Inside a toy's welded battery pack, a pouch cell must be held still through drops, yet have room to swell as it ages; this pad does both. From the cell's centre, its upper face is flat over 18 mm of width and from y = -18 to 15.5, and two lid ribs, each 1 mm thick, cross it at y = -13 and 0.5 with their ends 1.05 mm above it. A film covers the cell from y = 3.5 on. The pad is put on by hand before the cell goes into its case, and 200,000 packs are built a year.

The gap under the ribs is 1.05 mm, so I use foam 1.5 mm thick. The ribs squeeze it by 0.45 mm, enough to hold the cell down. Of the 1.05 mm left, a soft foam gives about 0.6 mm more before it packs solid. That is 8% of the cell's 7.5 mm, about what a pouch gains as it ages. A hard spacer would press the ribs straight into the pouch.

It is 17 mm wide, which stays on the flat of the cell, and 19 mm long, from y = -16 to 3. That covers both ribs with at least 2 mm to spare at each end, so a pad stuck on a little askew still works, and it stops 0.5 mm short of the film.

One face is self-adhesive, so the pad stays put while the cell is lowered into the case. A plain rectangle is cheap to cut from sheet on a steel-rule die. The corners have a 1 mm radius, because sharp ones start to peel.

CAD program (FreeCAD, mm):

```python
"""Cell pad. Its origin is the middle of its lower, self-adhesive face, which goes at y = -6.5 from the cell's centre."""

import FreeCAD as App
import Part
from FreeCAD import Vector

PAD_R = 1
CELL_PAD = (17, 19, 1.5)


def die_cut(w, l, t):
    pad = Part.makeBox(w, l, t, Vector(-w / 2, -l / 2, 0))
    corners = [
        e
        for e in pad.Edges
        if abs(e.Vertexes[0].Z - e.Vertexes[-1].Z) > t / 2
    ]
    return pad.makeFillet(PAD_R, corners)


result = die_cut(*CELL_PAD)
Part.show(result)
```
